Four posts hold the roof of a drone's battery cage down on its walls. Each stands between the floor's upper face and the roof's underside, 141.2 mm apart, and takes an M4 x 10 screw through the 2.5 mm floor and another through the 1.2 mm roof, both on the post's axis. A thin shelf halfway up will get a clearance hole to suit. The nearest wall is 10.4 mm from the axis. Pulling a battery plug off the roof may load one post with 100 N in tension. The yearly need is 120.

The pull of 100 N is small, so the diameter follows from the thread. An M4 in 8 mm bar leaves 2 mm of wall all round; in 6 mm bar it would leave only 1 mm. Beside the thread the 8 mm bar still has 38 mm² of metal, less than 3 MPa under load, and it clears the wall by 6.4 mm.

I saw 6061 round bar 1 mm too long and face both ends in the lathe to 141.2 mm, within 0.1 mm. The saw alone can miss by a few tenths and leave an end out of square. The length matters most, because the roof has to come down on the walls and the posts together.

Each end is tapped 12 mm deep. The roof's screw reaches 8.8 mm into it and the floor's 7.5 mm, so neither bottoms. There is no shoulder for the shelf, which the walls carry, so the post stays a plain bar with two holes.

The model, in CadQuery:

```python
"""Cage post."""

import cadquery as cq

PITCH = {2.5: 0.45, 3: 0.5, 4: 0.7, 5: 0.8, 6.35: 0.706, 7: 0.75}
FLOOR_Z, FLOOR_T, PANEL_T = 277, 2.5, 1.2
BAY_HEIGHT = 70
SHELF_Z = FLOOR_Z + FLOOR_T + BAY_HEIGHT
ROOF_Z = SHELF_Z + PANEL_T + BAY_HEIGHT
TIERS = (FLOOR_Z + FLOOR_T, SHELF_Z + PANEL_T)
POST_D = 8
POST_LENGTH, POST_THREAD = ROOF_Z - TIERS[0], 12


def tapped_hole(body, d, face, depth):
    """A blind thread, with the tap drill's hole running on 3 past it."""
    return (
        body.faces(face).workplane().hole(d, depth)
        .faces(face).workplane().hole(d - PITCH[d], depth + 3)
    )


post = cq.Workplane("XY").circle(POST_D / 2).extrude(POST_LENGTH)
post = tapped_hole(post, 4, "<Z", POST_THREAD)
post = tapped_hole(post, 4, ">Z", POST_THREAD)

result = post
```
